- End fitting for the control cable of a prosthetic arm: 1.6 mm stranded stainless, to be gripped permanently.
- It hangs in a brass barrel, where it has to spin freely and tilt 10 degrees each way, so that the cable isn't twisted.
- Measured from the seated swivel centre, toward the cable: the barrel's 4 mm bore narrows to a 3.2 mm mouth, which ends at 2.1 mm.
- Away from the cable: a screwed plug closes the bore 2.7 mm behind the centre.
- The fitting is put in through the barrel's 4 mm bore, before the plug.
- Pull 95 N, repeated all day; sweat and rain.
- Clinics replace it together with the cable. 200 a year, plus spares.

Gripping the cable for good means squeezing metal onto it, so the steel must be soft and ductile. 304 is, and it stands sweat.

A 3.9 mm ball turns in the 4 mm bore and can't pass the 3.2 mm mouth. It leaves 0.75 mm to the plug. The neck is 2.2 mm in diameter: tilted by 10 degrees it reaches 1.49 mm from the axis where the mouth ends, and the mouth's edge is at 1.6. At 95 N the neck carries 95 / 3.8 = 25 MPa.

The neck is long enough that the wider shank starts 3.2 mm from the ball's centre, 1.1 mm clear of the barrel. The shank is 3 mm in diameter, so it slips through the mouth on assembly.

A 1.7 mm blind hole, 10 mm deep, takes the cable and leaves a 0.65 mm wall to swage. Its drilled tip stops about 0.9 mm short of the neck, which stays solid. The piece is turned from both ends.

CAD program (FreeCAD, mm):

```python
"""Cable shank. Z runs toward the cable; the swivel's centre is at z = SWIVEL_AT, not at the origin."""

import math
import FreeCAD as App
import Part
from FreeCAD import Vector

CABLE_HOLE, SWAGE_DEPTH = 1.7, 10
TERMINAL_NECK = 2.2
SWAGE_D = 3
SWAGE_FROM = 18.6
TERMINAL_L = 30
SWIVEL_BALL = 3.9
SWIVEL_AT = 15.4


def turned(profile):
    """A body of revolution about Z from corners of radius, z."""
    points = [Vector(r, 0, z) for r, z in profile]
    face = Part.Face(Part.makePolygon(points + points[:1]))
    return face.revolve(Vector(0, 0, 0), Vector(0, 0, 1), 360)


def drill_point(d, angle=118):
    return d / 2 / math.tan(math.radians(angle / 2))


SWAGE_PROFILE = [(SWAGE_D / 2 - 0.2, TERMINAL_L), (SWAGE_D / 2, TERMINAL_L - 0.2), (SWAGE_D / 2, SWAGE_FROM)]


def cable_hole(mouth):
    """Corners of the blind hole that the cable is swaged in."""
    return [(0, mouth - SWAGE_DEPTH - drill_point(CABLE_HOLE)), (CABLE_HOLE / 2, mouth - SWAGE_DEPTH), (CABLE_HOLE / 2, mouth)]


shank = turned([*cable_hole(TERMINAL_L), *SWAGE_PROFILE, (TERMINAL_NECK / 2, SWAGE_FROM), (TERMINAL_NECK / 2, SWIVEL_AT), (0, SWIVEL_AT)])
ball = Part.makeSphere(SWIVEL_BALL / 2, Vector(0, 0, SWIVEL_AT))

result = shank.fuse(ball).removeSplitter()
Part.show(result)
```
